Inner frame of a benchtop thermal cycler, 1,500 a year. In mm: x from the centre plane, y rearward, z above the bench.

Clamping the lid pushes a 146 x 140 heat sink down with 250 N. It pulls up with 130 N at the latch keeper and 120 N at the hinge.

- Sink, top at z 151, hung below: M4 at (±67, -14/106). Its 128 x 104 pad rises through at y 46.
- Keeper: M4 at (±14, -68).
- Hinge: M4 at x ±35, z 159, face y 157.
- Shell: screws at (±58, -36/130).
- Base, z 22: M3 at (±104, -38), (±90, 132).
- Rear panel, y 157: M3 at x ±66, z 45/159.
- Duct inside, 152 wide: M3 at y -10/94, z 82.
- Console outside: M3 at y -62, z 120/140, adjustable 29 degrees from upright.
- Supply right, power board left, both cooled by the central fan. Supply: M3 at (92/116, -10/90), z 22. Board: M3 standoffs at y -10/65/140, z 41/135; its lid plug needs an opening of 16 x 20 at y 135, z 110.
- Protective earth: M4 studs in the right wall at y 126, z 40 and y 122, z 116.
- Cables: 16 mm holes for grommets in the right wall at y 136, z 64, in both walls at y -54, z 84, and in the top at (0, 141); slots for six cable ties.

The lid load runs in a loop: down on the sink, up at keeper and hinge. One piece of sheet closes that loop, so the plastic housing carries none of it. I laser cut 2 mm galvanised steel and fold it to a hat, which needs no casting tool at 1,500 a year.

The side walls stand 152 mm apart, 3 mm clear of the sink on each side. A 130 x 106 mm window leaves 1 mm round the pad. The front edge is folded down 14 mm, which stiffens the sheet where the keeper pulls. The rear edge is folded up and gives the hinge an upright face.

Two millimetres hold fewer than three turns of an M4 thread, so the nuts are clinched in. Their holes are drilled after folding. Slots of 3.4 x 5.4 mm, leaning 29 degrees from upright, let the console move 1 mm either way. Two windows in each wall let the fan draw air past supply and power board.

The model, in build123d:

```python
"""Chassis. A hat of sheet that hangs the thermal module between hinge and keeper"""

from build123d import *

WALL = 3
LEDGE = 167
SLOPE = 29
BACK = 157
SHEET = 2
BAY_X, CHASSIS_Z, CHASSIS_FRONT, DUCT_Z = 76, 22, -76, 93
SIDE_X = BAY_X + SHEET
BASE_SCREWS = [(s * x, y) for x, y in ((104, -38), (90, 132)) for s in (1, -1)]
SHELL_SCREWS = [(s * 58, y) for y in (-36, 130) for s in (1, -1)]
DUCT_SCREWS = [(y, DUCT_Z - 11) for y in (-10, 94)]
DUCT_END = BACK - 2
BAY_VENTS = [((45, 56), (70, 16)), ((128, 82.5), (36, 11))]  # the fan draws through these past supply and power board
CONSOLE_SCREWS = [(-62, 140), (-62, 120)]
PANEL_SCREWS = [(s * 66, z) for z in (159, 45) for s in (1, -1)]
KEEPER_SCREWS, HINGE_SCREWS = [(s * 14, -68) for s in (1, -1)], [(s * 35, 159) for s in (1, -1)]
SUPPLY_AT = (104, 40)
SUPPLY_SCREWS = [(x, y) for x in (-12, 12) for y in (-50, 50)]
STUD_AT = (126, 40)
SUPPLY_STUD = (122, 116)
MAINS_BUSH, DC_BUSH, LID_BUSH, BUSH_D = (136, 64), (-54, 84), (0, 141), 16
STANDOFF = 10
CLINCH = {3: (4.2, 6.3, 1.5), 4: (5.4, 7.9, 2)}  # self-clinching nuts: hole, body, height
POWER_HOLES = [(x, y) for x in (-75, 0, 75) for y in (-47, 47)]
POWER = Plane((-BAY_X - STANDOFF, 65, 88), (0, -1, 0), (-1, 0, 0)).location
LID_PLUG = (-70, 22)
BLOCK_Y, BLOCK_TOP, BLOCK_H = 46, 170.5, 13
BLOCK_Z = BLOCK_TOP - BLOCK_H
PELTIER_H = 4
PELTIER_PITCH = 35
PAD, PAD_H = (128, 104), 2.5  # the sink's raised face keeps the leads off the edge of the chassis
PAD_Z = BLOCK_Z - PELTIER_H
SINK_TOP = PAD_Z - PAD_H
FIN_PITCH = PELTIER_PITCH / 6
SINK_SCREWS = [(s * 11.5 * FIN_PITCH, y) for s in (-1, 1) for y in (-60, 60)]
STANDING = (Align.CENTER, Align.CENTER, Align.MIN)
UP, DOWN, LEFT, RIGHT, FRONT, REAR = (0, 0, 1), (0, 0, -1), (-1, 0, 0), (1, 0, 0), (0, -1, 0), (0, 1, 0)
BUSHES = [((BAY_X, *MAINS_BUSH), RIGHT), ((BAY_X, *DC_BUSH), RIGHT), ((-BAY_X, *DC_BUSH), LEFT), ((*LID_BUSH, SINK_TOP), UP)]
TIES = {"mains": Plane((BAY_X, 114, 52), REAR, LEFT), "link": Plane((-SIDE_X, -42, 106), REAR, LEFT), "sensors": Plane((34, -56, SINK_TOP + SHEET), FRONT, UP),
        "front": Plane((-SIDE_X, -33, 138), DOWN, LEFT), "rear": Plane((-66, 121, SINK_TOP + SHEET), LEFT, UP), "lid": Plane((-30, LID_BUSH[1], SINK_TOP), LEFT, DOWN)}


def facing(point, way):
    return Plane(point, z_dir=way).location


def outline(points, radii=()):
    """A polygon with the corners (index, radius) rounded."""
    with BuildSketch() as s:
        with BuildLine():
            Polyline(*points, close=True)
        make_face()
        for i, r in radii:
            fillet(s.vertices().sort_by_distance(points[i])[0], r)
    return s.sketch


def across(points, radii=(), half=220):
    """A side view (y, z), drawn out to both sides."""
    with BuildPart() as p:
        with BuildSketch(Plane.YZ):
            add(outline(points, radii))
        extrude(amount=half, both=True)
    return p.part


def folded(plane, points, start, end, t=SHEET):
    """Sheet along its middle line, bent square at an inside radius of one thickness."""
    points = [Vector(p) for p in points]
    ways = [(b - a).normalized() for a, b in zip(points, points[1:])]
    left = [Vector(-w.Y, w.X) * t / 2 for w in ways]
    with BuildPart() as p:
        with BuildSketch(plane.offset(start)):
            with BuildLine():
                for side in (1, -1):
                    here = points[0] + left[0] * side
                    for corner, a, b, before, after in zip(points[1:], ways, ways[1:], left, left[1:]):
                        Line(here, corner - a * 1.5 * t + before * side)
                        here = corner + b * 1.5 * t + after * side
                        TangentArc(corner - a * 1.5 * t + before * side, here, tangent=a)
                    Line(here, points[-1] + left[-1] * side)
                for i in (0, -1):
                    Line(points[i] + left[i], points[i] - left[i])
            make_face()
        extrude(amount=end - start, dir=plane.z_dir)
    return p.part


def bore(places, d, depth=8):
    """Drills through the sheet that lies at each place."""
    with Locations(*places):
        Cylinder(d / 2, depth, mode=Mode.SUBTRACT)


def tie_slots(planes):
    with Locations(*(plane.location for plane in planes)), GridLocations(0, 5.5, 1, 2):
        Box(5, 2.5, 6, mode=Mode.SUBTRACT)


mid, top, foot, end = BAY_X + SHEET / 2, SINK_TOP + SHEET / 2, CHASSIS_Z + SHEET / 2, BACK - 2 * SHEET - 1
with BuildPart() as p:
    add(folded(Plane.XZ, [(-126, foot), (-mid, foot), (-mid, top), (mid, top), (mid, foot), (126, foot)], -end, -CHASSIS_FRONT - 4))
    add(across([(-80, 110), (-48, 30), (-48, 0), (-80, 0)]), mode=Mode.SUBTRACT)
    add(folded(Plane.YZ, [(CHASSIS_FRONT + SHEET / 2, top - 13), (CHASSIS_FRONT + SHEET / 2, top), (BACK - SHEET / 2, top), (BACK - SHEET / 2, LEDGE - WALL)], -72, 72))
    with Locations((0, BACK - SHEET / 2, LEDGE - WALL)):
        Box(100, SHEET, WALL - 0.5, align=STANDING)
    for s in (1, -1):
        add(folded(Plane.XY, [(s * mid, end - 5), (s * mid, BACK - SHEET / 2), (s * 60, BACK - SHEET / 2)], 33, 57))
        add(Pos(s * mid, 0) * across([(end - 1, DUCT_Z - 5), (DUCT_END, DUCT_Z - 5), (DUCT_END, SINK_TOP - 4), (end - 1, SINK_TOP - 4)], half=SHEET / 2))
        with BuildSketch(Plane.XY.offset(CHASSIS_Z - 1)):
            add(outline([(s * 130, 105), (s * 130, 160), (s * 98, 160), (s * 98, 140)]))
        extrude(amount=4, dir=UP, mode=Mode.SUBTRACT)
    with BuildSketch(Plane.XY.offset(SINK_TOP - 1)):
        with Locations((0, BLOCK_Y)):
            RectangleRounded(PAD[0] + 2, PAD[1] + 2, 2)
    extrude(amount=4, mode=Mode.SUBTRACT)
    with BuildSketch(Plane.YZ):
        for place, size in BAY_VENTS:
            with Locations(place):
                RectangleRounded(*size, 4)
        with Locations(*CONSOLE_SCREWS):
            SlotOverall(5.4, 3.4, rotation=90 + SLOPE)
    extrude(amount=90, both=True, mode=Mode.SUBTRACT)
    with BuildSketch(Plane(POWER)):
        with Locations(LID_PLUG):
            RectangleRounded(16, 20, 3)
    extrude(amount=-15, mode=Mode.SUBTRACT)
    tie_slots(TIES.values())
    bore([Pos(x, y + BLOCK_Y, top) for x, y in SINK_SCREWS], 4.5)
    bore([Pos(x, y, top) for x, y in SHELL_SCREWS], 4.4)
    bore([Pos(x, y, top) for x, y in KEEPER_SCREWS] + [facing((x, BACK, z), REAR) for x, z in HINGE_SCREWS], CLINCH[4][0], 4)
    bore([Pos(x, y, foot) for x, y in BASE_SCREWS] + [facing((x, BACK, z), REAR) for x, z in PANEL_SCREWS], CLINCH[3][0], 4)
    bore([Pos(SUPPLY_AT[0] + x, SUPPLY_AT[1] + y, foot) for x, y in SUPPLY_SCREWS], 3.4)
    bore([facing((s * mid, y, z), RIGHT) for y, z in DUCT_SCREWS for s in (1, -1)], 3.4)
    bore([POWER * Pos(x, y, -STANDOFF) for x, y in POWER_HOLES], 4.2)
    bore([facing((mid, *place), RIGHT) for place in (STUD_AT, SUPPLY_STUD)], 4)
    bore([facing(*bush) for bush in BUSHES], BUSH_D)

result = p.part
```
